This roller carries one end of a flat conveyor belt, 25 wide and 1 thick, whose two strands have their inner faces 40 mm apart. The belt is endless and must slip on from the side, so the roller may be held on one side only.

Distances are from the belt's middle plane, along the axis. Two ball bearings hold it, bore 8, 7 wide, inner rings 11.2 across. Their outermost faces stand at 15.5 and 42.5. Beyond them follows a pulley or collar of bore 8, up to 18.5 long, held by its own set screw.

The belt pulls with 125 N and must stay centred without flanges. The drive gives 0.8 N m at 68 rpm. Spilled samples and disinfectant reach it. Quantity: 400 a year.

Held on one side, the roller and its shaft are best one piece. It is turned from 303 stainless bar in one chucking, on a centre, so the belt face runs true to the journal. Spills that are soon wiped up do not rust it, but 303 pits where salty samples or chlorine bleach stay on it: these must be wiped off with a cloth damp with water, as poured water would run into the bearings.

The body is 40 across and 29 wide, 2 mm more than the belt on each side. Its middle 10 mm is cylindrical; from there the radius drops by 0.2 towards the edges, and this crown centres the belt.

A collar 11 across and 1 mm long touches only the bearing's inner ring. The journal is 7.98, which leaves a film's room for retaining compound. It is 45.5 long: 27 for the bearings and 18.5 for the pulley.

At the near bearing's middle, 19 mm out, bending is 125 x 19 / 50 mm³ = 48 MPa, low for this steel.

CAD program (build123d, mm):

```python
"""Belt roller."""

import math
from build123d import *

LANE_PITCH = 150
WHEEL_R = LANE_PITCH / 2
ROLLER_D = 40
ROLLER_W = 29
BLOCK_Y = 46
BLOCK_W = 24
F608 = (8, 22, 7, 25, 1.5)


def path(points, closed=True):
    """Lines through the points (u, v); a third number rounds that corner."""
    corners, runs = [Vector(p[0], p[1]) for p in points], []
    for k, (p, here) in enumerate(zip(points, corners)):
        if len(p) < 3 or not p[2]:
            runs.append([here])
            continue
        a, b = (corners[k - 1] - here).normalized(), (corners[(k + 1) % len(corners)] - here).normalized()
        half = math.acos(a.dot(b)) / 2
        runs.append([here + a * (p[2] / math.tan(half)), here + (a + b).normalized() * (p[2] / math.sin(half) - p[2]), here + b * (p[2] / math.tan(half))])
    edges = []
    for run, following in zip(runs, runs[1:] + runs[:1] * closed):
        if len(run) == 3:
            edges.append(Edge.make_three_point_arc(*run))
        if (following[0] - run[-1]).length > 1e-6:
            edges.append(Edge.make_line(run[-1], following[0]))
    return Wire(edges)


def turned(points, mode=Mode.ADD):
    """Revolves an outline of (radius, z) about z."""
    with BuildSketch(Plane.XZ, mode=Mode.PRIVATE) as outline:
        add(Face(path(points)))
    revolve(outline.sketch, Axis.Z, mode=mode)


ROLLER_SHOULDER = WHEEL_R - BLOCK_Y - BLOCK_W / 2 - F608[4]
ROLLER_SHAFT = BLOCK_W + 2 * F608[4] + 18.5

r, half, tip = ROLLER_D / 2, ROLLER_W / 2, ROLLER_SHOULDER + ROLLER_SHAFT
with BuildPart() as piece:
    turned([(0, -half), (r - 0.8, -half), (r - 0.2, 0.6 - half), (r, -5), (r, 5), (r - 0.2, half - 0.6), (r - 0.8, half), (5.5, half),
            (5.5, ROLLER_SHOULDER), (3.99, ROLLER_SHOULDER), (3.99, tip - 0.5), (3.5, tip), (0, tip)])

result = piece.part
```
